This is the pressure barrel of a stacker's lift ram, which stands upright and pushes a plunger out of its top.

Oil pressure reaches 220 bar at the relief valve. The plunger's bronze guide is 49.7 mm in diameter and 28.5 long, and slides in the barrel over a stroke of 1,250. On top of the guide rides a stop sleeve 120 long, which meets the gland at full stroke, 0.5 beyond the barrel's upper end. At the bottom a foot closes the barrel; its spigot enters by 8, and the guide rests on it.

Foot and gland carrier become permanent parts of the barrel, and will be made to suit its outside. The finished ram is lowered through a 61 mm hole in a steady bracket. 400 barrels a year.

Honed cylinder tube comes with the bore finished, so the barrel needs only a saw cut at each end. At this volume that beats boring and honing our own. S355 is chosen because both end pieces are welded on.

The bore is 50, which gives the guide 0.3 of play. The outside is 60 and passes the bracket's hole with 0.5 all round.

That leaves a wall of 5 mm. At 220 bar the stress at the bore is 22 × (30² + 25²) / (30² - 25²) = 122 MPa, about a third of yield.

The length is what has to fit inside: 8 for the spigot, 28.5 for the guide, 120 for the stop sleeve and 1,250 of stroke, less the 0.5 beyond its end: 1,406 in all. The tube has no ports or threads; those belong to the end pieces.

The model, in OpenSCAD:

```openscad
// Ram tube. z = 0 is the underside of the foot, 85 below the tube's lower end.

$fn = 96;

STROKE = 1250;  // of the rams; the forks go twice as far
RAM_D = 60;
RAM_BORE = 50;
FOOT_H = 85;
FOOT_SPIGOT = 8;
GUIDE_H = 28;
STOP_TUBE_L = 120;
TUBE_TOP = FOOT_H + FOOT_SPIGOT + GUIDE_H + STOP_TUBE_L + STROKE;

eps = 0.01;

translate([0, 0, FOOT_H])
    difference() {
        cylinder(d = RAM_D, h = TUBE_TOP - FOOT_H);
        translate([0, 0, -eps])
            cylinder(d = RAM_BORE, h = TUBE_TOP - FOOT_H + 2 * eps);
    }
```
